The boom of a camera crane is a 50 mm wide tube whose underside runs 32 mm below its pivot axis. This part stiffens it sideways from below, and ties it to two pivot-bearing cheeks, with an uncut plate doing the same on top. From the pivot, forward negative, the tube has M5 threads 14 mm each side of centre at −470, −380, −290, −200, 185 and 208 mm. The cheeks are 24 mm thick, from 97 mm off centre, with M6 threads at 109 mm, at −42 and 38 mm. The boom tips from 35° down to 55° up over a pedestal 122 mm wide and 136 mm deep at its top, which lies 152 mm below the pivot and is centred 10 mm forward; it widens to 204 by 200 mm at its foot, 565 mm lower. Supports and a jack rise from it to the boom, within the width of its top. Running into the swing stop twists the boom with 340 N m, shared by both plates. Twelve a year.

Sideways stiffness calls for width near the pivot and little at the far end. The plate is 242 mm wide at the bearing cheeks and narrows along an arc to 70 mm at its front, 507 mm ahead of the pivot. Behind, it closes round the tube at 222 mm.

The pedestal's supports and the jack need a window, 132 mm wide, from −145 to 171 mm. With the boom fully up, the pedestal and its supports pass its sides by about 5 mm and its rear edge by about 6 mm. That is close, and a pinch point: a finger needs 25 mm, and the webs and rear screws leave no room for so wide a window. Before the crane is used, the plate needs a hand-crushing sign on each side of the window, and nobody may reach in unless the drives are off. The narrowest webs are 27 mm at the front corners and 15 mm at the rear.

Half the twist is 170 N m, or 780 N in each side. Even in a 15 x 8 mm web that is only 6.5 MPa direct stress, so stiffness governs the 8 mm thickness, which also takes countersunk heads flush. 6061 plate is laser-cut, then drilled, countersunk and edge-broken on a router.

The model, in OpenSCAD:

```openscad
// Lower plate. y runs back from the pivot; z = 0 is the plate's top, on the tube's underside, 32 below the pivot.

$fn = 96;

PLATE_T = 8;
PLATE_TIP = -507;
PLATE_TIP_HALF = 35;
PLATE_HALF = 121;
PLATE_END = 222;
PLATE_WINDOW = [66, -145, 171];
SIDE_FROM = -62;
SIDE_TO = 50;
SIDE_T = 24;
SIDE_SCREWS = [-42, 38];
SIDE_X = PLATE_HALF - SIDE_T;
ROW_X = 14;
FRONT_ROWS = [-470, -380, -290, -200];
REAR_ROWS = [185, 208];
CLEARANCE = [[2.5, 2.9], [3, 3.4], [4, 4.5], [5, 5.5], [6, 6.6], [8, 9], [10, 11]];
SUNK_HEAD = 2.24;  // ISO 10642 head, in diameters

SHOULDER = [52, 199];
ARC_STEPS = 48;
eps = 0.1;

function pairs(rows, x = ROW_X) = [for (y = rows, s = [-1, 1]) [s * x, y]];

// Points of the arc that leaves one point at an angle and ends in another.
function tangent_arc(from, to, angle) =
    let (chord = to - from, half_turn = atan2(chord.y, chord.x) - angle)
    [for (i = [0:ARC_STEPS])
        let (a = half_turn * i / ARC_STEPS)
        from + norm(chord) * sin(a) / sin(half_turn) * [cos(angle + a), sin(angle + a)]];

function reversed(points) = [for (i = [len(points) - 1:-1:0]) points[i]];

LOWER_SCREWS = pairs(concat(FRONT_ROWS, REAR_ROWS));
SIDE_PLATE_SCREWS = pairs(SIDE_SCREWS, SIDE_X + SIDE_T / 2);

// Countersunk holes, with their heads in the plate's underside.
module countersunk(places, size, depth) {
    head = SUNK_HEAD * size;
    hole = lookup(size, CLEARANCE);
    for (p = places)
        translate([p.x, p.y, -PLATE_T])
            rotate_extrude()
                polygon([
                    [0, -eps],
                    [head / 2, -eps],
                    [head / 2, 0],
                    [hole / 2, (head - hole) / 2],
                    [hole / 2, depth + eps],
                    [0, depth + eps]
                ]);
}

module half_outline() {
    polygon(concat(
        [[0, PLATE_TIP]],
        tangent_arc([PLATE_TIP_HALF - 5, PLATE_TIP], [PLATE_TIP_HALF, PLATE_TIP + 5], 0),
        tangent_arc([PLATE_TIP_HALF, PLATE_TIP + 5], [PLATE_HALF, SIDE_FROM], 90),
        tangent_arc([PLATE_HALF, SIDE_TO], SHOULDER, 90),
        reversed(tangent_arc([0, PLATE_END], SHOULDER, 0))
    ));
}

// the pedestal's supports and the jack pass through
module window() {
    half = PLATE_WINDOW[0];
    front = PLATE_WINDOW[1];
    back = PLATE_WINDOW[2];
    translate([0, (front + back) / 2])
        offset(r = 12)
            square([2 * half - 24, back - front - 24], center = true);
}

difference() {
    translate([0, 0, -PLATE_T])
        linear_extrude(height = PLATE_T)
            difference() {
                union() {
                    half_outline();
                    mirror([1, 0]) half_outline();
                }
                window();
            }
    countersunk(LOWER_SCREWS, 5, PLATE_T);
    countersunk(SIDE_PLATE_SCREWS, 6, PLATE_T);
}
```
